Power crosses a drone's folding joint through contacts that meet face to face. This piece holds one tube's three contacts. Datum: the joint's face on the tube's axis; x along a cross bolt, y away from a key notch, z into the tube.

- Flange: 35 mm hole, z = 0 to 10, with a 4 mm round notch centred at y = -17.5.
- Tube: 37.6 mm bore from z = 10. A bonded liner with a 34 mm bore fills z = 15 to 45.
- An M6 bolt crosses at z = 30; the leads must touch neither it nor the liner's front edge.
- Power contacts, 10 mm at the front and 8.5 mm behind, at (4.5, 9) and (-4.5, -9). Signal insert, 8 and 6.5 mm, at (-7, 8.5). All step down at z = 6, and are potted in this piece.
- A foam ring, 3 mm thick when free, lies round the front in a recess 2 mm deep in the flange, and covers the notch.
- Springs push each power contact back with 30 N. 80 V, 81 A lasting, 156 A peak.
- 640 a year.

The shape has a hollow tail, a cross tube and stepped holes, so I print it in PA12, which also insulates.

The front is a 34.6 mm disc, 10 mm thick, in the flange's 35 mm hole. Behind it a 37 mm collar fills z = 10 to 15. It is too big for the flange's hole, and the liner stops it from behind, so the carrier is shut in both ways. A 3.6 mm key clocks it in the notch; it ends 3 mm short of the face to leave room for the foam.

Each contact enters from the front and seats on a shoulder at z = 6, so its spring force pushes it home; the potting holds it while the joint is open. The hole is 0.2 mm over the contact. The thinnest wall between two holes is 2.3 mm.

The tail is a 33.4 mm shell with a 1.3 mm wall, reaching z = 38. It lines the liner past the bolt. An 8.8 mm sleeve with a 6.6 mm bore crosses it and keeps the leads off the bolt's thread.

CAD program (CadQuery, mm):

```python
"""Hinge plug. The origin is on the cross bolt's axis, so the joint's face is at z = -30."""

import cadquery as cq

CLEAR = {3: 3.4, 4: 4.5, 5: 5.5, 6: 6.6, 8: 9, 10: 11, 12: 13.5}  # clearance holes
LEAD_IN = 0.5
LINER_L = 30
TAIL_D, TAIL_WALL, TAIL_COLLAR, TAIL_END, BOLT_SLEEVE = 33.4, 1.3, 37, 8, 8.8  # nylon in each liner, between leads and bolt
FLANGE_T = 10
CROSS_X, CONTACT_D, CARRIER_PLAY, CARRIER_KEY = 30, 35, 0.4, 4
POWER_PAD = 10
SIGNAL_PAD = 8
PAD_SEAT = 6
IN_TUBE = {"plus": (4.5, 9), "minus": (-4.5, -9), "signal": (-7, 8.5)}  # where leads and contacts lie
GASKET_T = 3

TUBE_MOUTH = FLANGE_T - CROSS_X


def lead_tail():
    """Its collar stops the liner in its place; its shell and sleeve keep the leads off the liner and the bolt."""
    r, liner = TAIL_D / 2, -LINER_L / 2
    shell = (
        cq.Workplane("XZ")
        .polyline([
            (r - TAIL_WALL, TUBE_MOUTH),
            (TAIL_COLLAR / 2, TUBE_MOUTH),
            (TAIL_COLLAR / 2, liner),
            (r, liner),
            (r, TAIL_END - LEAD_IN),
            (r - LEAD_IN, TAIL_END),
            (r - TAIL_WALL, TAIL_END),
        ])
        .close()
        .revolve(360, (0, 0), (0, 1))
    )
    sleeve = cq.Workplane("YZ").circle(BOLT_SLEEVE / 2).extrude((TAIL_D - TAIL_WALL) / 2, both=True)
    bolt = cq.Workplane("YZ").circle(CLEAR[6] / 2).extrude(TAIL_D, both=True)
    return shell.union(sleeve).cut(bolt)


PADS = {"plus": POWER_PAD, "minus": POWER_PAD, "signal": SIGNAL_PAD}

mouth = cq.Workplane("XY", origin=(0, 0, TUBE_MOUTH))
flange = mouth.circle((CONTACT_D - CARRIER_PLAY) / 2).extrude(-FLANGE_T)
key = (
    mouth.center(0, -CONTACT_D / 2)
    .circle((CARRIER_KEY - CARRIER_PLAY) / 2)
    .extrude(-(FLANGE_T - GASKET_T))
)
carrier = lead_tail().union(flange).union(key)

for name, (x, y) in IN_TUBE.items():
    face = cq.Workplane("XY", origin=(x, y, -CROSS_X))
    carrier = carrier.cut(face.circle((PADS[name] + 0.2) / 2).extrude(PAD_SEAT))
    carrier = carrier.cut(face.circle((PADS[name] - 1.3) / 2).extrude(FLANGE_T))

result = carrier
```
